The front bearing of a servo motor sits in an aluminium bracket that gets warm. This part goes between them, so that the bearing's outer ring stays held.

- Bracket: bore 105 JS6, ending at a shoulder (the datum) with a 90 mm hole.
- Bearing: 100 mm outside, 25 mm wide, against the shoulder.
- Front cover: a nose of 99.96 mm clamps the bearing's outer ring 25 mm from the shoulder. The cover's flange stands 29.5 mm from the shoulder.
- An O-ring of 2 mm cord lies round the nose, between that flange and this part's end, and needs about a quarter of squeeze.
- Load: 3.4 kN radial, with the shaft at up to 3000 rpm.
- It must stay tight from room temperature to 110 °C.
- 3000 a year.

The bearing must stay located while the aluminium grows away from it, so the ring is steel, C45, which grows like the bearing. It is turned from tube.

Between 20 and 110 °C the bracket outgrows the ring by about 10 × 10⁻⁶ × 105 × 90 = 0.095 mm. The outside is therefore 105.15 mm, with 0.15 mm of interference. Pressing closes the bore by about 0.07 mm, so it is turned to 100.07 mm and ends at the bearing's 100 mm. The wall is 2.5 mm.

An interference of 0.1 mm is enough only at middle tolerances. JS6 on the bracket's bore and js6 on the ring's outside are ±0.011 mm each, so it can be as little as 0.078 mm, and at 110 °C such a ring is loose by 0.017 mm. With 0.15 mm, the least is 0.128 mm, and at 110 °C at least 0.128 − 0.095 = 0.033 mm of interference is left.

The bore doesn't stay at 100 mm. As the bracket's grip eases, it springs open by about 0.045 mm on the way to 110 °C; a bore in bare aluminium would open by 0.09 mm. The bearing's outer ring then has that much play, and the cover's clamp alone keeps it from creeping.

The length is 28 mm: it covers the whole bearing, overlaps the cover's nose by 3 mm, and leaves 1.5 mm for the 2 mm O-ring. The clamping force passes from nose to bearing to shoulder, and not through the liner. Chamfers of 0.6 mm outside lead it into the bracket, and 0.3 mm inside leads in the bearing. Both ends are alike, so it can't go in the wrong way round.

The model, in FreeCAD:

```python
"""Front liner."""

import math
import FreeCAD as App
import Part
from FreeCAD import Vector

LINER_GRIP = 0.15  # interference; at the tolerances' worst it still stays tight to 110 C
LINER_CLOSES = 0.07  # a liner's bore shrinks by so much as it is pressed in
FRONT_BEARING = (45, 100, 25)
FRONT_LINER_D = 105
FRONT_LINER_L = 28


def chamfered(*corners):
    """An outline of corners; a third number breaks that corner by so much."""
    points = []
    for k, (r, z, *size) in enumerate(corners):
        for a, b, *_ in (corners[k - 1], corners[(k + 1) % len(corners)]) if size else ():
            share = size[0] / math.hypot(a - r, b - z)
            points.append((r + (a - r) * share, z + (b - z) * share))
        if not size:
            points.append((r, z))
    return points


def section(corners):
    """Half a section (r, z), to be revolved about z."""
    points = [Vector(r, 0, z) for r, z in corners]
    return Part.Face(Part.makePolygon(points + points[:1]))


def liner_section(outside, bore, length):
    inner, outer = (bore + LINER_CLOSES) / 2, (outside + LINER_GRIP) / 2
    return chamfered((inner, 0, 0.3), (outer, 0, 0.6), (outer, length, 0.6), (inner, length, 0.3))


FRONT_LINER_SECTION = liner_section(FRONT_LINER_D, FRONT_BEARING[1], FRONT_LINER_L)

liner = section(FRONT_LINER_SECTION).revolve(Vector(0, 0, 0), Vector(0, 0, 1), 360)

result = liner
Part.show(result)
```
